- Top plate of a floor stand. An electrical housing sits on it; the same plate serves two housings.
- All positions are from the plate's middle. The housings' floors are 456 mm wide and at least 126 deep, with M6 threads at ±214 mm across and ±38 mm front to back.
- A round tube, 60 mm outside and 54 inside, carries the plate from below at its middle. Cables may come up through it.
- One housing has cable glands that hang through its floor, 24 mm across flats, the last one 15 mm. They lie 16 mm ahead of the middle line, at -175, -117, -67, 50, 85, 120, 155 and 190 mm.
- Someone may push on the housing's door with 100 N, 210 mm above the plate.
- Indoors.
- 48 a year.

A push on the door tries to tip the housing backward. Thin sheet would buckle round a small plate, so this one is 444 mm wide and reaches almost to the side walls, where the M6 screws are.

The push gives 100 N x 0.21 m = 21 N m, half of it twisting each arm. At a gland hole, 65 mm of the 96 mm depth remain. With 6 mm of thickness, that section sees about 13 MPa.

The gland holes are 31 mm, which clears the hexagon's 28 mm corners. The middle hole is 50 mm, smaller than the tube's bore, so the weld has a full ring of plate under it.

S235 plate is laser-cut and the screw holes are drilled. The edges are chamfered on the mill, since hands meet them. It is then welded to the tube and painted.

CAD program (CadQuery, mm):

```python
"""Stand flange. It reaches to the case's side walls, which take a push on the door."""

import cadquery as cq

SIDES = (-1, 1)
CLEAR = {3: 3.4, 4: 4.5, 5: 5.5, 6: 6.6, 8: 9}
GLAND_Z = 70
CABINET_GLANDS = (-175, -117, -67, 50, 85, 120, 155)
EARTH_GLAND_X = 190
NECK = (60, 3)
STAND_PLATE_T = 6
STAND_FLANGE = (444, 96)
STAND_SCREW = (214, 38)
STAND_Z = 54
STAND_SCREWS = [(a * STAND_SCREW[0], b * STAND_SCREW[1]) for a in SIDES for b in SIDES]
NECK_BORE = NECK[0] - 2 * NECK[1]


t = STAND_PLATE_T
flange = (
    cq.Workplane("XY")
    .rect(*STAND_FLANGE)
    .extrude(t)
    .edges("|Z")
    .fillet(8)
    .faces(">Z")
    .workplane(origin=(0, 0, t))
    .hole(NECK_BORE - 4)
    .pushPoints([(x, STAND_Z - GLAND_Z) for x in (*CABINET_GLANDS, EARTH_GLAND_X)])
    .hole(31)
    .pushPoints(STAND_SCREWS)
    .hole(CLEAR[6])
)

result = flange
```
